- Covers and seals the groove between two links of a robot arm, 116 mm across, against dust and splashes (IP54).
- It sits on a smooth PTFE strip, 113.8 mm across, which covers the clamp.
- The groove's two shoulders are 12 mm apart. At three of the arm's five such grooves one shoulder turns, at up to half a turn a second. There it has a flat PTFE face from radius 56.7 to 58.
- It has to come off by hand for service and go back on, over the 116 mm skin.
- Oil and coolant mist.
- 20,000 a year.

A closed ring has no joint to leak, so this is one compression-moulded band of NBR, which stands oil.

The bore is 113 mm. On its strip it stretches by 0.7%, enough to stay put. Getting it over the skin takes 2.7%, easy by hand.

Sealing is done by a thin lip at each edge. The free ring is 12.5 mm wide, so the shoulders bend each lip back by 0.25 mm. Bent lips follow a shoulder that runs out slightly and press lightly, so friction at the turning side stays low. Fitted, their tips lie 0.6 to 0.9 mm under the skin, on the PTFE face.

Two narrow heels carry the band on the strip, and the middle is relieved by 0.35 mm. The body is 1.4 mm thick and ends 0.3 mm proud of the skin.

The model, in FreeCAD:

```python
"""Large flat ring."""

import FreeCAD as App
import Part
from FreeCAD import Vector

CLAMP_IN = 1.6
WEAR_RING = 0.5
FLAT_RING, FLAT_RING_LIP, FLAT_RING_STRETCH = 1.4, 0.25, 0.4  # thickness, each lip's squeeze, and the stretch on the radius


def half_section(corners):
    """The face of a turned piece from its (radius, height) corners."""
    points = [Vector(x, 0, z) for x, z in corners]
    return Part.Face(Part.makePolygon(points + points[:1]))


def flat_ring_section(r, width):
    """A band at its free size. Stretched on, the whole section moves out: it rides on the wear ring with two heels,
    and its two lips lie 0.6 to 0.9 under the skin, where the shoulders of the seam bend them back."""
    bore, edge = r - CLAMP_IN + WEAR_RING - FLAT_RING_STRETCH, width / 2 + FLAT_RING_LIP
    lip = [(bore + FLAT_RING, edge - 0.8), (bore + 0.5, edge), (bore + 0.2, edge), (bore + 0.6, edge - 0.8)]
    side = [*lip, (bore, edge - 1.2), (bore, edge - 2), (bore + 0.35, edge - 2.4)]
    return [(x, -z) for x, z in side[::-1]] + side


r = 58
width = 12
corners = flat_ring_section(r, width)

result = half_section(corners).revolve(Vector(0, 0, 0), Vector(0, 0, 1), 360)
Part.show(result)
```
